When a 2.6 kg robot vacuum cleaner runs into furniture at 0.29 m/s, this part has to touch first and soften the knock. It sits on the outside of a sliding front rail, a half ring whose face has a radius of 150.2 mm at 26 mm above the floor and 150.0 mm at 44 mm; a sensor window begins right above and must stay free. The rail ends 8.5 mm ahead of the robot's centre. It gives way by 4 mm, toward a fixed rim with a radius of 149 mm whose centre lies 2 mm behind the robot's, and the part must still lead at full stroke. We need 50,000 a year for indoor use.

The depth follows from the full stroke. At the nose the fixed rim stands at 149 − 2 = 147 mm, while the bare rail would retreat to 146.2 mm and let the rim strike first. With an outer radius of 153 mm the strip ends at 149 mm and still leads by 2 mm.

It is 12.6 mm high, from 31 to 43.6 mm, which keeps it just below the window. The back follows the rail's slight cone, so adhesive can hold it over its full height. The outer edges are rounded by 0.5 to 0.6 mm. The ends stop 17 mm ahead of the centre.

EPDM is soft and ages slowly; whether it marks pale paint needs a test. A straight extruded profile would be cheaper, but bent round the rail it would pull at its glued ends. Compression moulding gives the strip its curve, with the parting at its widest line.

The model, in build123d:

```python
"""Buffer strip."""

from build123d import *

BODY_R, SKIRT_R, SKIRT_Z = 150, 150.2, 26
BAND_Z = 44
STRIP_R, STRIP_Z0, STRIP_Z1, STRIP_END_Y = 153, 31, 43.6, -17
DRAFT = 0.6


def rect(x0, x1, y0, y1, r=0):
    with BuildSketch() as sketch:
        with Locations(((x0 + x1) / 2, (y0 + y1) / 2)):
            RectangleRounded(x1 - x0, y1 - y0, r) if r else Rectangle(x1 - x0, y1 - y0)
    return sketch.sketch


def outline(*points, r=0):
    """A closed outline. A third number with a point is the radius of the arc that leads to it; r rounds the corners."""
    with BuildSketch() as sketch:
        with BuildLine():
            for a, b in zip(points, points[1:] + points[:1]):
                RadiusArc(a[:2], b[:2], b[2]) if len(b) > 2 else Line(a[:2], b)
        make_face()
        if r:
            fillet(sketch.vertices(), r)
    return sketch.sketch


def stand(prism, z0, z1, mode=Mode.ADD):
    """Sets a shape that was built upward from 0 on the level z0, pointing toward z1."""
    if z1 < z0:
        prism = mirror(prism, Plane.XY, mode=Mode.PRIVATE)
    add(Pos(Z=z0) * prism, mode=mode)


def rise(sketch, z0, z1, draft=DRAFT, mode=Mode.ADD, r=0):
    """Extrudes a sketch from z0 to z1, up or down; it narrows by the draft on its way. r rounds its far end."""
    prism = extrude(sketch, abs(z1 - z0), taper=draft, mode=Mode.PRIVATE)
    if r:
        prism = Part([solid.fillet(r, solid.edges().group_by(Axis.Z)[-1]) for solid in prism.solids()])
    stand(prism, z0, z1, mode)


def sink(sketch, z0, z1, draft=DRAFT, r=0):
    """A pocket with its mouth at z0 and its floor at z1, where r rounds its corners."""
    rise(sketch, z0, z1, draft, Mode.SUBTRACT, r)


def turn(*points, mode=Mode.ADD):
    """Revolves an outline of (r, z) about z."""
    revolve(Plane.XZ * outline(*points), Axis.Z, mode=mode)


seat = lambda z: SKIRT_R + (BODY_R - SKIRT_R) * (z - SKIRT_Z) / (BAND_Z - SKIRT_Z) + 0.03
with BuildPart() as strip:
    turn((seat(STRIP_Z0), STRIP_Z0), (STRIP_R - 0.6, STRIP_Z0), (STRIP_R, STRIP_Z0 + 0.6, -0.6), (STRIP_R - 0.2, STRIP_Z1 - 0.5), (STRIP_R - 0.7, STRIP_Z1, -0.5), (seat(STRIP_Z1), STRIP_Z1))
    sink(rect(-170, 170, STRIP_END_Y, 170), STRIP_Z0 - 1, STRIP_Z1 + 1, 0)

result = strip.part
```
